Please design the rear closure of a tubular sensor. Depths run inward from the housing's rear face.

- **Housing:** 14.7 mm bore with a lead-in, a shoulder at 10 mm where the bore drops to 14 mm, and a groove 15.4 mm across from 8.3 to 10 mm. The closure must fit at any angle, without tools, and end flush.
- **Cable bush:** it snaps into a 6.5 mm hole in a 2.0 mm wall, 1.6 mm above the housing's axis. Its head outside is 9.2 mm across, with ribs 0.25 mm high; its barb reaches 3.6 mm deep.
- **Board:** it ends 4.0 mm deep and sweeps a 12.0 mm circle. Two lamps on it, 4 mm either side of the axis and 1.7 mm below, must be visible from behind.
- **Resin:** poured in after closing, rear end up, while air escapes. It must also surround the closure.

The closure holds itself and the bush only until the resin cures. Quantity: 100,000 a year.

The lamps must shine through, so the cap is moulded in clear PC, which also bears the bending of a snap.

It is a cup 14.6 mm across and 10 mm long, with a 12.5 mm bore that, once home, clears the board at any angle. Slits 1.2 mm wide free two arms, each 3.5 mm wide, about 1.05 mm thick and 8 mm long. Their barbs measure 15.3 mm, so each arm bends 0.3 mm in the bore. That brings it to 6.25 − 0.3 = 5.95 mm from the axis, inside the board's 6.0 mm sweep, so the cap must be pushed in with its arms above and below the board and the bush's hole uppermost; half a turn round, the bush's head would cover the lamps. The arms are curved across, which puts their inner corners about 0.72 mm from the neutral axis. A bent arm bears on the crest's edge nearer the floor, 6.5 mm from it, so strain is 3 × 0.72 × 0.3 / 6.5² = 1.5%, and PC bears about 4% once. The groove runs all round, so any angle to the housing works. The slits also let resin out round the cap.

The 2 mm floor has the bush's hole 1.6 mm off centre. On the other side are two 1.8 mm holes, one for resin and one for air. Their centres are 6.1 mm from the bush's axis, so 0.6 mm remains to its head, or about 0.4 mm where a rib points at them. Slits and holes follow the mould's pull.

CAD program (OpenSCAD, mm):

```openscad
// Rear cap. Clear cup with two snap arms; the indicators shine through its floor. Once home, it clears the board at any angle.
// z = 0 is its inner end, 10 mm deep in the housing; z = 10 is flush with the housing's rear face. +Y is up.

$fn = 96;
eps = 0.01;

DRAFT = 0.6;
INSIDE_R = 0.4;
SLOPE = tan(DRAFT);
REAR_D = 16.6;
SEAT_L = 10;
CAP_D = 14.6;
CAP_BORE = 12.5;
CAP_WALL = 2;
CAP_MOUTH = 0.3;
CAP_BARB_D = 15.3;
CAP_BARB_L = 1.5;
CAP_BARB_LAND = 0.4;
ARM_W = 3.5;
SLIT_W = 1.2;
BUSH_HOLE = 6.5;
FILL_D = 1.8;
FILL_PITCH = 4;
FILL_Y = -4.2;
BUSH_OFFSET = 1.6;

floor = SEAT_L - CAP_WALL;
outside = CAP_D / 2;
barb = CAP_BARB_D / 2;
tip = outside - SLOPE * CAP_BARB_L;

module barbs() {
    intersection() {
        rotate_extrude()
            polygon([[0, 0], [tip, 0], [barb, CAP_BARB_L - CAP_BARB_LAND], [barb, CAP_BARB_L], [0, CAP_BARB_L]]);
        cube([ARM_W + SLIT_W, REAR_D, SEAT_L], center = true);
    }
}

module body() {
    rotate_extrude()
        polygon([[0, 0], [tip, 0], [outside, CAP_BARB_L],
                 [outside - SLOPE * (SEAT_L - CAP_BARB_L), SEAT_L], [0, SEAT_L]]);
}

module room() {
    // the wall leans from the top of the mouth chamfer to the floor
    lean = atan(SLOPE * floor / (floor - CAP_MOUTH));
    corner_z = floor - INSIDE_R;
    corner_x = CAP_BORE / 2 - tan(lean) * (corner_z - CAP_MOUTH) - INSIDE_R / cos(lean);
    rotate_extrude() {
        polygon([[0, -eps], [CAP_BORE / 2 + CAP_MOUTH + eps, -eps], [CAP_BORE / 2, CAP_MOUTH], [0, CAP_MOUTH]]);
        hull() {
            polygon([[0, CAP_MOUTH], [CAP_BORE / 2, CAP_MOUTH], [0, floor]]);
            translate([corner_x, corner_z])
                circle(INSIDE_R);
        }
    }
}

module slit() {
    corner_z = floor - INSIDE_R;
    corner_x = SLIT_W / 2 - SLOPE * corner_z - INSIDE_R / cos(DRAFT);
    foot = SLIT_W / 2 + SLOPE * eps;
    rotate([90, 0, 0])
        linear_extrude(2 * barb, center = true)
            hull() {
                polygon([[-foot, -eps], [foot, -eps], [0, corner_z]]);
                for (side = [-1, 1])
                    translate([side * corner_x, corner_z])
                        circle(INSIDE_R);
            }
}

difference() {
    union() {
        body();
        barbs();
    }
    room();

    // they free the arms, and let the resin round the cap
    for (side = [-1, 1])
        translate([side * (ARM_W + SLIT_W) / 2, 0, 0])
            slit();

    translate([0, BUSH_OFFSET, floor - eps])
        cylinder(h = CAP_WALL + 2 * eps, d = BUSH_HOLE);

    // resin inlet and vent
    for (side = [-1, 1])
        translate([side * FILL_PITCH / 2, FILL_Y, floor - eps])
            cylinder(h = CAP_WALL + 2 * eps, d = FILL_D);
}
```
